- The pinion that drives a steering servo's output gear; it sees the highest tooth force in the train.
- Mates, in mm from its lower end: a hardened steel wheel, bore 3.5, grips it from 0 to 1.7 and drives it.
- Output gear: 32 teeth, module 0.3, 20°, shift −0.33, centres 6.5, from 2.1 to 5.1. Ratio close to 2.9:1.
- It turns on a fixed 1.2 pin, and a fixed thrust face lies above it at 5.1.
- 130 N·mm at stall, about 180 rpm, greased. Steering knocks come back through the output.
- The bore must still run freely once the wheel is on.
- 20,000 a year.

32 / 2.9 gives 11 teeth. Their standard centres are 6.45 mm, and a shift of +0.5 against the output's −0.33 opens them to 6.5 mm. The root circle is 2.85 mm, so 0.8 mm of steel surrounds the 1.22 mm bore under a tooth force of about 80 N.

The part is 16MnCr5, turned, reamed, hobbed from end to end and case hardened. It is 5.0 mm long, which leaves 0.1 mm under the thrust face and 2.8 mm of tooth contact.

A steel wheel hardly stretches, so a heavy press would close the bore onto the pin. The spigot is therefore only 0.02 mm tight, at 3.52 mm. Hardening would upset so small a fit, so the spigot is ground to h5 afterwards. The full 4.15 mm teeth form the wheel's shoulder.

CAD program (build123d, mm):

```python
"""Third pinion."""

from collections import namedtuple
from math import acos, cos, degrees, pi, radians, sin, tan
from build123d import *

MODULE = 0.3
PRESSURE_ANGLE = 20
BACKLASH = 0.01  # taken off the teeth of each gear
Gear = namedtuple("Gear", "teeth shift tip backlash", defaults=[BACKLASH])
MIDDLE_WHEEL = Gear(32, -0.45, 9.9)
LAST_PINION = Gear(11, 0.5, 4.15)
CENTRE_PIN_D = 1.2
PIN_PLAY = 0.02  # the bores are too fine to hone, so they are reamed to size and kept free of the case
STEEL_PRESS = 0.02
Cluster = namedtuple("Cluster", "wheel face bore press pinion long pin z")
GEAR_3 = Cluster(MIDDLE_WHEEL, 1.7, 3.5, STEEL_PRESS, LAST_PINION, 5.0, CENTRE_PIN_D, 20.7)
BREAK = 0.1


def toothed(gear):
    """The outline of an involute gear with a tooth on +X."""
    angle = radians(PRESSURE_ANGLE)
    pitch = MODULE * gear.teeth / 2
    base, root, tip = pitch * cos(angle), pitch + MODULE * (gear.shift - 1.25), gear.tip / 2
    thick = MODULE * (pi / 2 + 2 * gear.shift * tan(angle)) - gear.backlash

    def half(r):
        roll = acos(min(base / r, 1))
        return thick / (2 * pitch) + tan(angle) - angle - tan(roll) + roll

    def spot(r, turn):
        return r * cos(turn), r * sin(turn)

    foot = max(base, root)
    radii = [foot + (tip - foot) * share for share in (0, 0.15, 0.4, 0.7, 1)]
    step = 2 * pi / gear.teeth
    with BuildLine(mode=Mode.PRIVATE) as tooth:
        for side in (-1, 1):
            Spline(*[spot(r, side * half(r)) for r in radii])
            if root < foot:
                Line(spot(root, side * half(foot)), spot(foot, side * half(foot)))
        ThreePointArc(spot(tip, -half(tip)), spot(tip, 0), spot(tip, half(tip)))
        ThreePointArc(spot(root, half(foot)), spot(root, step / 2), spot(root, step - half(foot)))
    return Face(Wire([edge.rotate(Axis.Z, degrees(k * step)) for k in range(gear.teeth) for edge in tooth.edges()]))


def pinion_profile(cluster):
    """Radius and height along a pinion's outside, from its spigot up."""
    spigot, tip = (cluster.bore + cluster.press) / 2, cluster.pinion.tip / 2
    return [(spigot - BREAK, 0), (spigot, BREAK), (spigot, cluster.face), (tip, cluster.face), (tip, cluster.long - BREAK), (tip - BREAK, cluster.long)]


cluster = GEAR_3

with BuildPart() as part:
    with BuildSketch(Plane.XZ):
        Polygon((0, 0), *pinion_profile(cluster), (0, cluster.long), align=None)
    revolve(axis=Axis.Z)
    extrude(toothed(cluster.pinion._replace(tip=cluster.pinion.tip + 0.02)), cluster.long, dir=(0, 0, 1), mode=Mode.INTERSECT)
    bore = cluster.pin + PIN_PLAY
    with Locations(Plane.XY.rotated((180, 0, 0))):
        CounterSinkHole(bore / 2, bore / 2 + BREAK, counter_sink_angle=90)

result = part.part
```
